A hatch in the deck of a rail cart is closed by a loose steel cover. This part supports the cover along one side, together with the edge of the fixed deck.

It spans 1,083 mm between two beams whose tops are level with the undersides of cover and deck. Measured from the hatch's centreline, the cover's edge is at 439 mm and the deck's at 445 mm. At least 800 mm must stay open between the two opposite supports, for access to the drive.

With the deck loaded to 20 kPa, cover and deck together put 11.4 N/mm on it. On one side of the hatch it also holds up a brake lead by an M5 clip at mid-length, about 80 mm below the cover, clear of turning shafts. Two per cart, 120 a year.

The support has to carry two plates on top and bend little over 1,083 mm. Rolled angle gives a seat and a beam in one piece of sawn S235, with no seam to weld.

I take 125 x 75 x 10 and hang the long leg downward. The moment is 11.4 x 1,083² / 8 = 1.67 kN·m. On 37 cm³ that gives 45 MPa and about 0.3 mm of sag. With the short leg down it would be 114 MPa and over 1 mm.

The 75 mm leg lies flat from 420 to 495 mm off the centreline. The cover laps it by 19 mm and the fixed deck by 50 mm, and the hatch keeps 840 mm open.

The long leg also gives the clip its place: one M5 thread at mid-length, 82 mm below the top.

The model, in CadQuery:

```python
"""Cover ledge. The short leg carries the cover, and the long one is tapped for a cable clip.
It is drawn upside down: Z counts down from the top of the seat, and Y runs from the long leg's back, 495 off the hatch's centreline, in toward that line."""

import cadquery as cq

RAIL_Z = 20
DECK_L = 4500
DECK_H = RAIL_Z + 650
DECK_T = 10
BEAM_W = 100
END_T = 12
SEAM_Y = 1005
LEDGE_W = 75
LEDGE_H = 125
LEDGE_T = 10
CLIP_Z = RAIL_Z + 558
UNDER = DECK_H - DECK_T
FRAME_Y = DECK_L / 2 - END_T
BEAM_Y = FRAME_Y - BEAM_W
LEDGE_FROM = SEAM_Y + BEAM_W / 2
LEDGE_L = BEAM_Y - LEDGE_FROM


def angle_section(width, height, wall):
    points = [(0, 0), (width, 0), (width, wall), (wall, wall), (wall, height), (0, height)]
    return cq.Workplane("YZ").polyline(points).close()


LEDGE_CLIP_HOLE = (0, 0, UNDER - CLIP_Z)

ledge = angle_section(LEDGE_W, LEDGE_H, LEDGE_T).extrude(LEDGE_L / 2, both=True)
clip_hole = cq.Workplane("XZ", origin=LEDGE_CLIP_HOLE).circle(5 / 2).extrude(-LEDGE_T)

result = ledge.cut(clip_hole)
```
